In a robot's elbow, flat cables stand on edge and slide over the floor of a ring-shaped room whenever the joint turns. That floor has a seam: its outer part belongs to the arm, its inner part is the Ø80 output ring of a reducer. Both turn together and lie level. The seam must be covered.

- Outer wall of the room: Ø92.
- Inside, a Ø60 reducer ring turns against the floor and must not be touched.
- Room height from bare floor to cover: 16.5 mm.
- The cables with their air tubes stand 15.65 mm high and must stay free.
- The surface must be smooth, dry and electrically harmless.
- Swing ±141°, indoors; 24 a year.

The height settles the thickness: 16.5 − 15.65 leaves 0.85 mm for the cover and the cables' play together. A 0.5 mm film uses most of it and still leaves 0.35 mm free.

Polyester film is smooth as bought, insulates, and stays flat over the seam. Laser cutting gives a plain ring with no tool.

At Ø91.5 outside it drops into the room with 0.25 mm all round, so no cable edge can slip under it. The Ø61 bore keeps 0.5 mm from the reducer ring that turns against it. The washer is glued to the output ring, which moves with the floor, so there is no rubbing beneath it.

The part in CadQuery (millimetres):

```python
"""Slip washer."""

import cadquery as cq

COVER_GAP = 0.5  # play for the cut's scatter: on the diameter at the outside, on the radius at the bore
GEAR_SPLINE = 60
LOOP_BORE = 92
SLIP_T = 0.5


def washer(bore, d, t):
    return cq.Workplane("XY").circle(d / 2).circle(bore / 2).extrude(t)


result = washer(GEAR_SPLINE + 2 * COVER_GAP, LOOP_BORE - COVER_GAP, SLIP_T)
```
